The rear end of each side bumper on a driverless truck has to be closed against dust, while two sensor leads still come out. The bumper is a soft hollow profile 114 high that stands 42 off its mounting face and must be free to give 25 when it meets a leg. Its aluminium rail is 140 high with lips 13 deep. Measured from mid-height and from the mounting face, the leads leave at 28 above and 28 below, 22 out; they are 6 and 4 thick. One truck has a left and a right bumper, so 120 are needed a year. They work indoors at 5 to 40 °C.

The end must close without stiffening the bumper, so the cap is soft too: EPDM sheet, 5 mm thick, cut to outline. A moulded cap would need a tool for a flat shape that a knife can cut.

The outline follows the profile. It is 140 high at the rail, straight for 14 so that it covers the rail's lips, then narrows to 114 at the full 42, with 20 mm corners. It can be glued to the rail's end, which doesn't move when the bumper gives.

Two holes sit where the leads come out, each 1 mm under its lead: 5 mm above and 3 mm below, so that the rubber grips both. The cap is flat, so one shape serves the left bumper, and the right one when it is turned over.

Two equal holes that clear the leads would let dust in: at 7 mm, 0.5 mm stays open all round the 6 mm lead, and 1.5 mm round the 4 mm one.

The model, in CadQuery:

```python
"""Tail cap. Two sensor leads pass through it.

x runs up the left bumper from mid-height, z out from the mounting face, and y through the sheet.
The right bumper takes the same cap turned over.
"""

import cadquery as cq

BUMPER_H = 140
BUMPER_OUT = 42
CAP_T = 5
LOBE_AT = (28, 22)
LOBE_HOLES = (3, 5)  # lower and upper, each 1 under its lead, so that the rubber grips it


def make_bumper_cap():
    h = BUMPER_H / 2
    return (
        cq.Workplane("XZ")
        .polyline([
            (h, 0), (h, 14), (h - 13, BUMPER_OUT),
            (13 - h, BUMPER_OUT), (-h, 14), (-h, 0),
        ])
        .close()
        .extrude(CAP_T)
        .edges("|Y and (not >Z)").fillet(2)
        .edges("|Y and >Z").fillet(20)
    )


x, z = LOBE_AT
lower_d, upper_d = LOBE_HOLES

result = (
    make_bumper_cap()
    .copyWorkplane(cq.Workplane("XZ", origin=(0, -CAP_T, 0)))
    .pushPoints([(-x, z)]).hole(lower_d)
    .pushPoints([(x, z)]).hole(upper_d)
)
```
